A 0.95 kg battery stands in a robot's chest and is held by three crosspieces: one in front, one behind and one on top. Make one design that serves in all three places, 300 a year.

They span two side plates whose inner faces are 118 apart. At each end the plate has two M3 clearance holes, 8 apart, on a line 3 mm behind the face that looks at the battery. The front and rear ones get a foam pad, 90 x 14, on that face. In front, a guard plate leaves you 8.5 mm. The top one also carries five cable saddles on its outer face, M2.5, seen from the robot's front at 24 and 10 left of the middle and 3, 17 and 32 right of it, all 3 off the centre line toward the robot's back. Allow 20 g when the robot falls. The front one comes off for every battery change.

A plain flat bar does all three jobs: 118 long, 16 wide for the 14 mm pad, and 6 thick, which puts the end screws at half its thickness and stays inside the 8.5 mm.

In a fall the battery pushes with 0.95 x 20 x 9.81 = 186 N, spread over the 90 mm pad. The bending moment at the middle is about 3.4 N m. A saddle's thread lies close by and leaves 13.5 mm of width, so the stress is 3,400 / 81 = 42 MPa. 6061-T6 has ample reserve.

Two M3 threads in each end keep the bar from turning when the battery pushes on one edge of it. They are 8.3 deep.

All bars get the five saddle threads, though only the top one uses them; that keeps them interchangeable. The bar is milled square to length, since it sets the distance between the side plates, and the end threads are made in a jig.

CAD program (CadQuery, mm):

```python
"""Battery bar."""

import cadquery as cq

TAP_DEPTH = 8.3
FRAME_X = 59
BATTERY_BAR = (16, 6)
COMPUTER_PORTS = {"supply": ("XT30", -37), "service": ("USB-C", -24), "hub": ("USB-C", -10),  # plug, x
                  "sensor": ("JST GH 4", 3), "camera": ("USB-C", 17), "network": ("RJ45", 32)}
MOUNT_SCREW = (2.5, 5)
BAR_ANCHORS, BAR_ANCHOR_Y = ("camera", "hub", "sensor", "network", "service"), 3  # on the top bar, under these ports of the computer
BOTH = (1, -1)

BAR_HOLES = [(j * BATTERY_BAR[0] / 4, BATTERY_BAR[1] / 2) for j in BOTH]

wide, thick = BATTERY_BAR
bar = (
    cq.Workplane("XY")
    .box(2 * FRAME_X, wide, thick, centered=(True, True, False))
    .faces(">Z")
    .workplane(origin=(0, 0, 0))
    .pushPoints([(COMPUTER_PORTS[port][1], BAR_ANCHOR_Y) for port in BAR_ANCHORS])
    .hole(MOUNT_SCREW[0])
)
for s in BOTH:
    bar = bar.cut(
        cq.Workplane("YZ", origin=(s * FRAME_X, 0, 0))
        .pushPoints(BAR_HOLES)
        .circle(3 / 2)
        .extrude(-s * TAP_DEPTH)
    )

result = bar
```
